Needed: 20,000 shafts a year, each carrying a toy's overhung drum and driving it. From the shaft's front end, the drum's hub covers 0 to 12 mm, fixed ABS plates with 6 mm holes stand at 12.2 to 18.6 mm and 44.2 to 50.6 mm, a collar sits at 18.8 to 25.2 mm, and the drive gear's bore runs from 50.8 to 66.3 mm. Hub, collar and gear have six-pointed bores for a star 5.75 mm over its points and 3.9 mm over its roots. The shaft runs dry at 366 rpm with up to 0.09 N m. The bending moment at the front plate reaches 190 N mm. The drum's mouth is 105 mm ahead of that plate, and the shaft's bending may lower it by 1 mm at most.

Stiffness decides this part. The star section has a second moment of area of about 29 mm⁴. With the plates 32 mm apart, the slope at the front one is 190 × 32 / (3 × E × 29). The 3.4 mm of shaft from that plate's middle to the hub bends too, and adds 190 × 3.4 / (E × 29). Over 105 mm, acetal at 2.8 GPa would lower the drum's mouth by about 3.5 mm. PBT with 30% glass, at about 9 GPa, lowers it by about 1.1 mm and misses the limit by 0.1 mm. The shaft must therefore be moulded in PBT with 50% glass, which at about 15 GPa lowers the mouth by about 0.65 mm. The stress is only about 19 MPa.

A steel shaft would be stiffer still, but the star profile would have to be drawn or machined. Moulding gives it directly, and the mould parts through two opposite points.

The length is 64 mm, which fills the hub and reaches 13.2 mm into the gear. Both ends are chamfered so they find the star bores. The points run in the 6 mm holes with 0.25 mm of play, without separate bearings. Glass-filled points wear dry ABS, though, and how fast is untested: the holes' wear must be measured on a running, loaded drum before bearings are ruled out.

The model, in CadQuery:

```python
"""Long shaft. Glass-filled, so that it is stiff enough to carry the drum from behind."""

from math import cos, radians, sin
import cadquery as cq

STAR_ROOT, STAR_APEX, SHAFT_D = 1.95, 3.25, 5.75
LONG_SHAFT = 64


def polar(radius, angle):
    return radius * cos(radians(angle)), radius * sin(radians(angle))


def star():
    """The shafts' six-point section."""
    return [polar(STAR_ROOT if k % 2 else STAR_APEX, 30 * k) for k in range(12)]


length = LONG_SHAFT

rod = cq.Workplane("XY").circle(SHAFT_D / 2).extrude(length).faces("|Z").edges().chamfer(0.5)

result = cq.Workplane("XY").polyline(star()).close().extrude(length).intersect(rod)
```
